- Closes the top of a quadcopter's hollow arm and holds down the motor lying in it. x runs from the rotor axis toward the body, z up from the ground.
- Motor: 8.5 mm can, axis at z = 26, from x = 14.3 to 34.3. Its gear tries to lift it with up to 0.3 N; if it rises, the mesh opens.
- Arm: wall tops at z = 29.5, 12.3 mm across outside; channel 10.0 mm wide at the top as far as x = 34.6, then 7.6 mm. From x = 37 its walls run on under the inner arm's roof, with their tops at z = 28.9.
- Body side: a fixed inner arm begins at x = 37.1. Its roof lies from z = 30.4 to 31.5 and is 9.6 mm wide on top, with sloping shoulders. Free depth under it to x = 39.
- Rotor side: a screwed-down pod cap presses on z = 31.5 between x = 11 and 12.6.
- Cooling air must pass from the pod along the can.
- Must come off for a motor change. Dry use; 120,000 a year.

The cap already presses on one end and the inner arm offers a roof at the other, so this cover needs no screws. A 7 mm wide tongue reaches under that roof to x = 38.8, and the cap traps the outer end. Lift the outer end and it comes free.

It is an ABS moulding with 1.1 mm walls that carries on the inner arm's outline: 12.3 mm wide at the seam, sloping to 9.6 mm on top. Both ends stay open, so air from the pod flows along the can.

Two ribs, 1.3 mm thick, at x = 16.5 and 32 do the holding. They are hollowed to the can's 8.5 mm circle and bear on it near its two ends, which keeps the motor at its depth of mesh. The same ribs hang 1.2 mm into the channel and are 9.7 mm wide, so they centre the cover with about 0.15 mm a side. Everything draws straight up and down, without slides.

CAD program (CadQuery, mm):

```python
"""Arm cover."""

import math
import cadquery as cq

WALL = 1.1
DRAFT = 0.8
PLAY = 0.1
ARM_TOP, ARM_SEAM, ARM_SHOULDER = 31.5, 24.5, 29.5
ARM_HALF, ARM_TOP_HALF = 6.2, 4.8
ARM_JOINT = 37
ARM_WALL = 1.25
MOTOR_D, MOTOR_L, MOTOR_X, MOTOR_Z = 8.5, 20, 14.3, 26  # 8520 coreless motor
RIB = 1.3
COVER_X, TONGUE_L, TONGUE_W, COVER_RIBS, COVER_RIB_Z = 9.9, 1.8, 7, (16.5, 32), 28.3


def across(half):
    """A whole outline from its right half."""
    return [*half, *((-x, y) for x, y in reversed(half) if x)]


def side(x):
    """The plane at x, with y and z as its coordinates."""
    return cq.Workplane("YZ", origin=(x, 0, 0))


def lean(height):
    return height * math.tan(math.radians(DRAFT))


def cover_body(wall=0.0):
    """An arm's cover, which parts from the arm at the shoulder, or with a wall the room in it."""
    half = ARM_HALF - wall
    section = across([(half - lean(ARM_SHOULDER - ARM_SEAM), ARM_SHOULDER - 0.3 * wall), (ARM_TOP_HALF - 0.55 * wall, ARM_TOP - wall)])
    return side(COVER_X).polyline(section).close().extrude(ARM_JOINT - PLAY - COVER_X)


roof, half = ARM_TOP - WALL, ARM_HALF - ARM_WALL - PLAY
cover = cover_body().cut(cover_body(WALL))

for x in COVER_RIBS:  # ribs that centre the cover and bear on the motor, which is thus shut in at its depth of mesh
    rib = across([(half - 0.2, COVER_RIB_Z), (half, COVER_RIB_Z + 0.4), (half, roof + PLAY)])
    cover = cover.union(side(x).polyline(rib).close().extrude(RIB / 2, both=True))

cover = cover.cut(side(MOTOR_X).center(0, MOTOR_Z).circle(MOTOR_D / 2).extrude(MOTOR_L))

tongue = [(ARM_JOINT - 1.6, roof + PLAY), (ARM_JOINT - 1.6, roof - RIB), (ARM_JOINT + TONGUE_L, roof - RIB), (ARM_JOINT + TONGUE_L, roof - 0.3), (ARM_JOINT + TONGUE_L - 0.5, roof), (ARM_JOINT - 0.5, roof)]
cover = cover.union(cq.Workplane("XZ").polyline(tongue).close().extrude(TONGUE_W / 2, both=True))

result = cover
```
